Below the head of a show robot one can see into the neck, where two upright brackets stand on a round plate. We want a collar that hides their feet and turns with the plate.

Datum is the centre of the plate's top face. The plate is aluminium, 164 mm across and 9.5 thick, with M5 threads at 68 mm in front and behind. The brackets and their screws stay within 60 mm of the axis, and reach no more than 32 mm from it to the front and the back. The collar goes on from above, over the brackets, before the head is fitted. When the head nods, its lower edge comes down to 40 mm above the plate over the rim.

It carries only its own weight, 2.3 m above the floor, so it should be light. Yellow paint like the rest, dry halls. One a year.

For a single collar I want the wall and its fixing lugs in one piece, with no tool and no seam. Printing it in PA12 does that; the surface is then filled and painted.

The outside is 164 mm, flush with the plate. The wall is 3 mm and 37 mm high, which hides the brackets' feet and stays 3 mm below the nodding head where that passes over the rim. A 1.5 mm chamfer breaks the upper edge.

Two round lugs, 26 across and 4 thick, stand inside the wall at 68 mm in front and behind, each with a 5.5 mm hole. An M5 × 12 screw leaves 8 mm in the plate's thread. The ring is open at the top and 158 mm wide inside, with 110 mm between the lugs, so it drops over the brackets with 23 mm to spare at each lug, and a key reaches both screws from above.

The part in CadQuery (millimetres):

```python
"""Neck ring."""

import cadquery as cq

WALL = 3
CLEAR = {3: 3.4, 4: 4.5, 5: 5.5, 6: 6.6, 8: 9, 10: 11, 12: 13.5}
NECK_PLATE_D, NECK_RING_H, NECK_RING_SCREWS = 164, 37, [(0, -68), (0, 68)]


ring = (
    cq.Workplane("XY")
    .circle(NECK_PLATE_D / 2)
    .circle(NECK_PLATE_D / 2 - WALL)
    .extrude(NECK_RING_H)
    .faces(">Z")
    .edges(cq.selectors.RadiusNthSelector(-1))
    .chamfer(1.5)
)

lugs = (
    cq.Workplane("XY")
    .pushPoints(NECK_RING_SCREWS)
    .circle(26 / 2)
    .extrude(4)
)

holes = (
    cq.Workplane("XY")
    .pushPoints(NECK_RING_SCREWS)
    .circle(CLEAR[5] / 2)
    .extrude(4)
)

result = ring.union(lugs).cut(holes)
```
